Design the piston of a double-acting air cylinder with a 63 mm bore. Its front face is the datum; positions run rearward with the rod retracted.

- Ahead: a magnet holder, clamped against the front face.
- Rod: 13.96 mm spigot reaching 6 mm in, with an O-ring at 2 to 4 mm.
- Fixing: one M8 x 20 countersunk screw, head 17.92 mm, pulling 12 kN into the spigot. The clamp load must reach the holder.
- Behind: the flat end cover at 14 mm, which stops the piston with 9.8 kN. The head must not touch it.
- Air enters through a 3 mm hole at 11 to 14 mm and must start the piston from rest on the cover.
- Seal 63 x 53 x 2.5 mm; wear ring 63 x 60 x 4 mm, carrying 131 N. The other support, the rod's bush, is ahead.
- Quantity: 5,000 a year.

The piston is turned from 6061-T6 bar, with rim, grooves and socket in one chucking so that they run true. It is 62.5 mm across and rides on the wear ring, so metal stays off the bore. The ring's groove lies behind the seal's, which lengthens the support from the bush.

The socket is 14 mm across and 6.5 mm deep. The spigot stops 0.5 mm short of its floor, so the screw presses the piston onto the holder. Around the spigot the web is 4.7 mm thick: 12 kN/(π·14·4.7) = 58 MPa in shear.

The last 3 mm steps down to 57 mm to clear the air hole. A flat back could seal against the cover and leave air only the outer 565 of 3,117 mm². I cut a recess 0.5 mm deep, leaving a narrow landing ring, and mill four 6 mm notches through the ring. The screw head sits 0.3 mm below the recess floor.

CAD program (CadQuery, mm):

```python
"""Piston."""

import cadquery as cq
from math import radians, tan

BORE = 63
EDGE = 0.3  # broken edges
LEAD_ANGLE = 30  # cones that lead a seal in
LEAD = 1 / tan(radians(LEAD_ANGLE))  # their length for each mm of radius
LONG_LEAD_IN = 1
SLIP = 0.1  # play of covers and wear ring in the body, and of rings in their seats
RELIEF_D = 57  # air steps on rod cover and piston
PISTON_D = 62.5  # clear of the bore: it rides on the wear ring
PISTON_LENGTH, PISTON_STEP = 14, 11  # overall, and of its rim
RECESS_D, RECESS_DEPTH = 52, 0.5  # in its back: only the ring round it lands on the rear cover
NOTCH_WIDTH = 6  # four notches in that ring let the air into the recess
PISTON_LAND, PISTON_GROOVE, MIDDLE_LAND = 1.5, 3, 1.2
PISTON_SEAL_BORE = 53
WEAR_WALL = 1.5
WEAR_WIDTH = 4
SOCKET_DEPTH = 6.5
SCREW_HEAD = 17.92
SCREW_HOLE, SCREW_SUNK = 9, 0.3
SPIGOT_D = 14


def turned(line):
    """Revolves a closed line of (diameter, z) about z."""
    half_section = cq.Workplane("XZ").polyline([(d / 2, z) for d, z in line]).close()
    return half_section.revolve(360, (0, 0, 0), (0, 1, 0))


def groove(root, over, start, width):
    """The section of a square groove between two diameters."""
    return [(root, start), (over, start), (over, start + width), (root, start + width)]


WEAR_D, WEAR_START = BORE - SLIP, PISTON_LAND + PISTON_GROOVE + MIDDLE_LAND
WEAR_ROOT, WEAR_GROOVE = WEAR_D - 2 * WEAR_WALL, WEAR_WIDTH + SLIP
RECESS_FLOOR = PISTON_LENGTH - RECESS_DEPTH
PISTON_RIM = [(PISTON_D - 2 * EDGE, 0), (PISTON_D, EDGE), (PISTON_D, PISTON_STEP - EDGE)]
PISTON_BACK = [(PISTON_D - 2 * EDGE, PISTON_STEP), (RELIEF_D, PISTON_STEP), (RELIEF_D, PISTON_LENGTH - EDGE), (RELIEF_D - 2 * EDGE, PISTON_LENGTH)]
PISTON_RECESS = [(RECESS_D, PISTON_LENGTH), (RECESS_D - 2 * RECESS_DEPTH, RECESS_FLOOR)]
PISTON_SOCKET = [(SPIGOT_D + 2 * LONG_LEAD_IN / LEAD, 0), (SPIGOT_D, LONG_LEAD_IN), (SPIGOT_D, SOCKET_DEPTH)]
SCREW_SINK = SCREW_HEAD + 2 * SCREW_SUNK

piston = (
    turned([(0, 0), *PISTON_RIM, *PISTON_BACK, *PISTON_RECESS, (0, RECESS_FLOOR)])
    .cut(turned(groove(PISTON_SEAL_BORE, BORE, PISTON_LAND, PISTON_GROOVE)))
    .cut(turned(groove(WEAR_ROOT, BORE, WEAR_START, WEAR_GROOVE)))
    .cut(turned([(0, 0), *PISTON_SOCKET, (0, SOCKET_DEPTH)]))
    .copyWorkplane(cq.Workplane("XY", origin=(0, 0, RECESS_FLOOR)))
    .pushPoints([(0, 0)])
    .cskHole(SCREW_HOLE, SCREW_SINK, 90)
)
notches = (
    cq.Workplane("XY", origin=(0, 0, RECESS_FLOOR))
    .polarArray(RELIEF_D / 2, 0, 360, 4)
    .rect(2 * NOTCH_WIDTH, NOTCH_WIDTH)
    .extrude(RECESS_DEPTH)
)

result = piston.cut(notches)
```
